Customers want to mount a small sensor, up to 100 g on M2.5 screws, above the rear end of the robot's left track. Please design the piece that holds it.

It fixes to the outer face of the frame's upright side wall, where there are two M3 screws on a level line, 7 mm apart. From the front screw: the track runs below, its highest point here 26 mm down, and starts 4.5 mm out from the wall. The sensor should sit level, over the track or just behind it, at most 60 mm back and 40 mm out. Someone will push down on it by hand with 20 N. It lives indoors. We build 400 robots a year with one such piece on this side.

The sensor needs a level face and the wall offers an upright one, so this is an angle: a leg on the wall and a foot over the track. It is laser cut from 2.5 mm aluminium 5052-H32 and bent once.

The foot's underside is 22.3 mm below the screws, which leaves over 3 mm to the track. The foot reaches 22 mm out and 40.5 mm back, with three 3 mm holes in a row and a cross slot for sensors of different widths.

A window across the bend leaves two strips, 10.5 and 6.7 mm wide. If the narrow one took the whole push at the foot's outer edge, the leg above it would see 20 × 20.7 = 415 N mm on a section of 7 mm³. That is 59 MPa, about a third of yield. The leg also has a slot and a hole.

CAD program (CadQuery, mm):

```python
"""Left bracket. The origin is on the front screw's axis, at the wall's face; x (u) runs rearward, y (v) up and z (w) outward."""

import cadquery as cq

CLEAR_M3 = 3.4
SHEET = 2.5
BEND_R = 2.5  # one thickness
CORNER_R = 1.5
WINDOW_R = 1
BRACKET_SCREW_GAP = 7
FOOT_V = -22.3  # underside of the foot
BRACKET_BEND_V, BRACKET_BEND_W = FOOT_V + SHEET + BEND_R, SHEET + BEND_R
BRACKET_BEND_U = (-1, 26.5)
BRACKET_LEG = [(-3.8, -14), (-3.8, 3.4), (18.5, 3.4), (BRACKET_BEND_U[1], -4)]
BRACKET_FOOT = [(4.5, 14.3), (12, 14.3), (12, 22), (40.5, 22), (40.5, 7.5), (38, BRACKET_BEND_W)]
BRACKET_WINDOW = (9.5, 19.8, -14.7, 6.7)  # from u, to u, top v, outer w
BRACKET_SLOT, BRACKET_HOLE = (7.2, -9.3, 12.5, 3.5), (20, -9.3, 3.5)
FOOT_HOLES_U, FOOT_HOLE_W, FOOT_HOLE_D = (15.6, 25, 36.4), 18.6, 3
FOOT_SLOT = (36.4, 10.8, 8, 3.4)

u0, u1, top, out = BRACKET_WINDOW
window = u1 - u0


def bracket_leg():
    """The bracket's upright leg, drawn in (u, v)."""
    leg_root = [(u, BRACKET_BEND_V) for u in reversed(BRACKET_BEND_U)]
    plane = cq.Workplane("XY")
    slot = (
        plane.moveTo(*BRACKET_SLOT[:2]).rect(*BRACKET_SLOT[2:]).extrude(SHEET)
        .edges("|Z").fillet(WINDOW_R)
    )
    opening = (
        plane.moveTo((u0 + u1) / 2, top - window / 2).rect(window, window).extrude(SHEET)
        .edges("|Z").fillet(CORNER_R)
    )
    return (
        cq.Workplane("XY")
        .polyline(leg_root + BRACKET_LEG).close().extrude(SHEET)
        .edges("|Z and (not <Y)").fillet(2 * CORNER_R)
        .pushPoints([(0, 0), (BRACKET_SCREW_GAP, 0)]).circle(CLEAR_M3 / 2).cutBlind(SHEET)
        .pushPoints([BRACKET_HOLE[:2]]).circle(BRACKET_HOLE[2] / 2).cutBlind(SHEET)
        .cut(slot)
        .cut(opening)
    )


def bracket_foot():
    """The bracket's foot, drawn in (u, w)."""
    foot_root = (BRACKET_BEND_U[0], BRACKET_BEND_W)
    origin = (0, FOOT_V + SHEET, 0)
    opening = (
        cq.Workplane("XZ", origin=origin)
        .moveTo((u0 + u1) / 2, out - window / 2).rect(window, window).extrude(SHEET)
        .edges("|Y").fillet(CORNER_R)
    )
    return (
        cq.Workplane("XZ", origin=origin)
        .polyline([foot_root, *BRACKET_FOOT]).close().extrude(SHEET)
        .edges("|Y and (not <Z)").fillet(CORNER_R)
        .pushPoints([(u, FOOT_HOLE_W) for u in FOOT_HOLES_U]).circle(FOOT_HOLE_D / 2).cutBlind(SHEET)
        .pushPoints([FOOT_SLOT[:2]]).slot2D(*FOOT_SLOT[2:], 90).cutBlind(SHEET)
        .cut(opening)
    )


bracket = bracket_leg()
# The bend, on each side of the window
for start, end in ((BRACKET_BEND_U[0], u0), (u1, BRACKET_BEND_U[1])):
    bend = (
        cq.Workplane("XZ", origin=(0, BRACKET_BEND_V, 0))
        .moveTo((start + end) / 2, SHEET / 2).rect(end - start, SHEET)
        .revolve(90, (0, BRACKET_BEND_W), (-1, BRACKET_BEND_W))
    )
    bracket = bracket.union(bend)
bracket = bracket.union(bracket_foot())

result = bracket
```
